Design the piece that holds a NEMA 23 stepper in line with a ball screw. The motor is 56.4 mm square, weighs 0.7 kg and gives up to 1.2 N m. It has a pilot of 38.1 mm, 1.6 mm high, holes on a 47.14 mm square, and a shaft 21 mm long. Measured from the base's end face, the coupling's 8 mm long hub ends 3.8 mm inside, and the shaft must fill most of it. The hub is 20 mm across and goes in already clamped to the motor. From the screw's axis, the base has two 4 mm dowels, 5 mm proud, at 7.5 mm either side and 40 mm below, and two M4 threads at 14 mm either side and 36.5 mm below. A flat frame lies 46 mm below the axis and must stay clear. Indoor use; 1,200 a year.

The shaft's length sets the thickness. With 10 mm of plate, the shaft reaches 11 mm inside the base and fills 7.2 of the hub's 8 mm.

I mill it from 6061-T6. The pilot's recess is 38.17 mm wide and 2 mm deep, so the motor seats on its flange and not on its pilot. Behind it a 22 mm hole lets the 20 mm hub through with the motor. Four M4 threads match the motor's flange.

The plate is 60 mm wide, a little more than the motor, and ends 30 mm above the axis. The two screws into the base are counterbored 4.5 mm deep on the motor's side. They lie below the motor's lower edge, so they can be reached with the motor in place.

A reamed hole and a slot, both 4.02 mm wide, fit the dowels and hold the plate in line. The lower edge stops 0.3 mm above the frame.

CAD program (build123d, mm):

```python
"""Motor plate."""

from math import radians, tan
from build123d import *

AXIS = 46  # height of the screw
LEAD_IN = 0.3
CLEARANCE = {2.5: 2.9, 3: 3.4, 4: 4.5}
DRILL_ANGLE = 140
REAM_STOCK, REAM_RUNOUT = 0.2, 0.8
EASY = 0.02
SLOT_TRAVEL = 1  # the second dowel of a pair stands in a slot, so that their pitch needn't agree
PORT_V = 14
PORT_W = 9.5
DOWEL_D, DOWEL_L, DOWEL_V, DOWEL_W, DOWEL_IN = 4, 10, 7.5, 6, 5  # pressed into the base's ends
PLATE_T = 10
PLATE_LIFT = 0.3  # the base, not its plates, bears on the user's frame
M4_BORE_D, M4_BORE_DEPTH = 8, 4.5
MOTOR_PLATE_W, MOTOR_PLATE_H, MOTOR_PLATE_R, MOTOR_PLATE_HOLE = 60, 76, 3, 22
PILOT_D = 38.1
PILOT_DEPTH = 2
MOTOR_HOLES = 47.14
RECESS_D = PILOT_D + 0.07  # takes a pilot of 38.1 +-0.05
PLATE_DOWEL_DEPTH = DOWEL_L - DOWEL_IN + 0.5
PORTS = [(side * PORT_V, PORT_W - AXIS) for side in (-1, 1)]
DOWELS = [(side * DOWEL_V, DOWEL_W - AXIS) for side in (-1, 1)]
CUT = Mode.SUBTRACT
UPRIGHT = (Align.CENTER, Align.MIN)
FLIP = Rot(180, 0, 0)


def corners(dx, dy):
    return [(sx * dx / 2, sy * dy / 2) for sx, sy in ((-1, -1), (1, -1), (1, 1), (-1, 1))]


def turned(points):
    """A solid of revolution about z from (radius, z) corners."""
    with BuildPart() as solid:
        with BuildSketch(Plane.XZ):
            Polygon(*points, align=None)
        revolve(axis=Axis.Z)
    return solid.part


def stepped_hole(*steps, lead=LEAD_IN, point=False):
    """The room of a hole down from z = 0: a lead-in, (diameter, depth) steps, and a drill's point."""
    mouth = steps[0][0] / 2
    outline, depth = [(0, 0), (mouth + lead, 0)] if lead else [(0, 0)], lead
    for d, bottom in steps:
        outline += [(d / 2, -depth), (d / 2, -bottom)]
        depth = bottom
    tip = steps[-1][0] / 2 / tan(radians(DRILL_ANGLE / 2)) if point else 0
    return turned([*outline, (0, -depth - tip)])


def dowel_hole(d, fit, depth):
    return stepped_hole((d + fit, depth), (d - REAM_STOCK, depth + REAM_RUNOUT), point=True)


def dowel_slot(depth, play=EASY):
    """The room of a slot along x, down from z = 0, that guides a dowel by its two flanks."""
    with BuildPart() as slot:
        with BuildSketch():
            SlotCenterToCenter(SLOT_TRAVEL, DOWEL_D + play + 2 * LEAD_IN)
        extrude(amount=LEAD_IN, both=True)
        chamfer(slot.edges().group_by(Axis.Z)[0], LEAD_IN)
        with BuildSketch():
            SlotCenterToCenter(SLOT_TRAVEL, DOWEL_D + play)
        extrude(amount=-depth)
    return slot.part


def counterbore(through, depth=M4_BORE_DEPTH):
    return stepped_hole((M4_BORE_D, depth), (CLEARANCE[4], through), lead=0.2)


def plate_outline(width, bottom, top, radius):
    """An upright plate about the screw's axis, with round top corners."""
    with BuildSketch() as outline:
        with Locations((0, bottom - AXIS)):
            Rectangle(width, top - bottom, align=UPRIGHT)
        fillet(outline.vertices().group_by(Axis.Y)[-1], radius)
    return outline.sketch


with BuildPart() as plate:
    extrude(plate_outline(MOTOR_PLATE_W, PLATE_LIFT, MOTOR_PLATE_H, MOTOR_PLATE_R), PLATE_T)
    with Locations((0, 0, PLATE_T)):
        add(stepped_hole((RECESS_D, PILOT_DEPTH), (MOTOR_PLATE_HOLE, PLATE_T)), mode=CUT)  # NEMA 23 pilot
        with Locations(*corners(MOTOR_HOLES, MOTOR_HOLES)):
            add(stepped_hole((4, PLATE_T), lead=0.2), mode=CUT)
        with Locations(*PORTS):
            add(counterbore(PLATE_T), mode=CUT)
    with Locations(Pos(DOWELS[0]) * FLIP):
        add(dowel_hole(DOWEL_D, EASY, PLATE_DOWEL_DEPTH), mode=CUT)
    with Locations(Pos(DOWELS[1]) * FLIP):
        add(dowel_slot(PLATE_DOWEL_DEPTH), mode=CUT)

result = plate.part
```
